- Sliding table of a miniature stage; carries 50 g, indoors.
- Origin: table centre, z from the stage's mounting face, y along travel, mm.
- Payload face z 9: M2 at (0, ±4.5), M1.6 at ±(4.5, −4.5). Screw heads Ø3.14 pass through at ±(4.5, 4.5).
- Rods Ø1.5 at x ±10, z 4.5, bear on 0.3 liners, 90° V right, flat left, on 0.05 epoxy.
- End walls 23.4 apart stop it after 15.2.
- Rails, x ±6.6 to ±8.2, top z 7.35, must catch it after 0.15 down or sideways, under 10 N or 0.1 N·m.
- Ø7 discs on the rod axes pass below, as far back as y −7.6.
- Spring plates on sides x ±14: M1.4 screws at y ±2.5, z 6; Ø1 pins at y 0, z 7.9 and, right through, z 6.
- Glass scale 17 × 1.6 × 0.5, centre (−1.95, 1.8), underside z 6.4.
- 300 a year.

Payload face, rod seats and guards must keep their places to each other, so table and carriage are one piece. It is milled from 6061-T6, light for a weak drive, then anodised.

The plate is 28 × 33 × 1.5 mm. Two blocks, 23.4 − 15.2 = 8.2 mm long, reach down over the rods. One has a 90° groove and the other a flat one, each cut 0.35 mm off its rod for liner and epoxy.

A pad 12.9 mm wide and 0.8 mm thick does three jobs. It gives the payload threads up to 2.3 mm of depth, it carries the scale against the wall of a shallow groove, and it lies between the rails with 0.15 mm each side.

The discs reach z 8.0, above the plate's underside. Reliefs go up to z 8.3, and to 8.5 over the crown, which a pressed-down edge would meet first. That leaves 0.5 mm of metal above them.

CAD program (CadQuery, mm):

```python
"""Table."""

from math import sqrt
import cadquery as cq

WIDTH = 28
HEIGHT = 9
ROD_X, ROD_Z = 10, 4.5
ROD_D = 1.5
GRID = 4.5  # half the square of the fixing holes
EDGE = 0.15  # edge break
M1_4, M1_6, M2 = (1.4, 0.3, 1.1), (1.6, 0.35, 1.25), (2, 0.4, 1.6)
PIN_L = 3
PIN_HOLE, PIN_MOUTH = 1.05, 1.3  # room for low-strength retaining compound, and a lead-in
LINER_T = 0.3
LINER_BOND = 0.05  # the line of epoxy between each liner and its groove
SPRING_T = 0.3
SIDE_SCREW_Y = 2.5
SIDE_SCREW_Z = 6
NOTCH_Z = 7.9
SIDE_PIN_PROUD = 0.2
TABLE_L, TABLE_T, TABLE_R = 33, 1.5, 1
UNDERSIDE = HEIGHT - TABLE_T
ACCESS_D = 3.2  # passes the head of an ISO 4762 M1.6 screw, 3.14 at most
RELIEF_W, RELIEF_TOP = 4.6, 8.3
RELIEF_END = -6.5
CROWN_FROM, CROWN_W, CROWN_TOP = -15, 3, 8.5  # deeper over the disc's crown, which the overhang would meet when pressed down
BLOCK_L, BLOCK_Z = 8.2, 4.6
BLOCK_X = 8.4  # the blocks' inner faces
PAD_X, PAD_Y, PAD_Z = 6.45, 15.5, 6.7  # thickens the threads, carries the scale and keys the table between the rails
SEAT_X, SEAT_W, SEAT_Z = -1.15, 3.2, 6.9  # the scale lies against this groove's right wall
VEE_TOP = ROD_Z + (ROD_D / 2 + LINER_T + LINER_BOND) * sqrt(2)
GROOVE_W, GROOVE_TOP = 2.1, ROD_Z + ROD_D / 2 + LINER_T + LINER_BOND
SIDE_TAP_DEPTH, SIDE_DRILL_DEPTH = 2.15, 2.6
SIDE_PIN_DEPTH = PIN_L - SPRING_T - SIDE_PIN_PROUD
CORNER = 1.6  # inside corners, left by a 3 mm cutter
MOUNT_HOLES = [(-GRID, -GRID), (GRID, GRID)]
M1_6_HOLES = [(GRID, -GRID), (-GRID, GRID)]
M2_HOLES = [(0, -GRID), (0, GRID)]
SIDE_SCREWS = [(-SIDE_SCREW_Y, SIDE_SCREW_Z), (SIDE_SCREW_Y, SIDE_SCREW_Z)]
SIDE_PIN, KEEPER_PIN = (0, NOTCH_Z), (0, SIDE_SCREW_Z)
ON_Z = (True, True, False)


def side_plane(side):
    """The table's right (1) or left (-1) side face: x along the rods, y up, z outward."""
    return cq.Plane(origin=(side * WIDTH / 2, 0, 0), xDir=(0, side, 0), normal=(side, 0, 0))


table = (
    cq.Workplane("XY", origin=(0, 0, UNDERSIDE))
    .box(WIDTH, TABLE_L, TABLE_T, centered=ON_Z)
    .edges("|Z")
    .fillet(TABLE_R)
    .faces(">Z")
    .edges()
    .chamfer(EDGE)
)

# Pad, with the scale's seat
pad = (
    cq.Workplane("XY", origin=(0, 0, PAD_Z))
    .box(2 * PAD_X, 2 * PAD_Y, UNDERSIDE - PAD_Z, centered=ON_Z)
    .edges("|Z")
    .fillet(TABLE_R)
)
seat = cq.Workplane("XY", origin=(SEAT_X - SEAT_W / 2, 0, PAD_Z)).box(
    SEAT_W, TABLE_L, SEAT_Z - PAD_Z, centered=ON_Z
)
table = table.union(pad).cut(seat)

# Carriage blocks
blocks = (
    cq.Workplane("XY", origin=(0, 0, BLOCK_Z))
    .rarray(WIDTH / 2 + BLOCK_X, 1, 2, 1)
    .rect(WIDTH / 2 - BLOCK_X, BLOCK_L)
    .extrude(UNDERSIDE - BLOCK_Z)
)
table = table.union(blocks)

# A V over the right rod and a flat groove over the left
depth = VEE_TOP - BLOCK_Z
grooves = (
    cq.Workplane("XZ")
    .polyline([(ROD_X - depth, BLOCK_Z), (ROD_X + depth, BLOCK_Z), (ROD_X, VEE_TOP)])
    .close()
    .moveTo(-ROD_X, (BLOCK_Z + GROOVE_TOP) / 2)
    .rect(GROOVE_W, GROOVE_TOP - BLOCK_Z)
    .extrude(BLOCK_L / 2, both=True)
)
table = table.cut(grooves)

# Reliefs over the discs
reliefs = (
    cq.Workplane("XY", origin=(0, RELIEF_END - TABLE_L / 2, UNDERSIDE))
    .rarray(2 * ROD_X, 1, 2, 1)
    .rect(RELIEF_W, TABLE_L)
    .extrude(RELIEF_TOP - UNDERSIDE)
    .edges("|Z")
    .fillet(CORNER)
)
crowns = (
    cq.Workplane("XY", origin=(0, (CROWN_FROM + RELIEF_END) / 2, RELIEF_TOP))
    .rarray(2 * ROD_X, 1, 2, 1)
    .slot2D(RELIEF_END - CROWN_FROM, CROWN_W, 90)
    .extrude(CROWN_TOP - RELIEF_TOP)
)
table = table.cut(reliefs).cut(crowns)

# Payload face: M2 and M1.6 threads (ISO 261) for screws that enter 2 to 3 deep, and two holes down to the base's fixings
table = (
    table.copyWorkplane(cq.Workplane("XY", origin=(0, 0, HEIGHT)))
    .pushPoints(MOUNT_HOLES)
    .hole(ACCESS_D)
    .pushPoints(M2_HOLES)
    .hole(M2[0])
    .pushPoints(M1_6_HOLES)
    .hole(M1_6[0])
)

# Threads and pin holes for the springs
for side in (1, -1):
    table = (
        table.copyWorkplane(cq.Workplane(side_plane(side)))
        .pushPoints(SIDE_SCREWS)
        .hole(M1_4[0], SIDE_TAP_DEPTH)
        .pushPoints(SIDE_SCREWS)
        .hole(M1_4[2], SIDE_DRILL_DEPTH)
        .pushPoints([SIDE_PIN])
        .cskHole(PIN_HOLE, PIN_MOUTH, 90, SIDE_PIN_DEPTH)
        .pushPoints([KEEPER_PIN])
        .cskHole(PIN_HOLE, PIN_MOUTH, 90, WIDTH / 2 - BLOCK_X)
    )

result = table
```
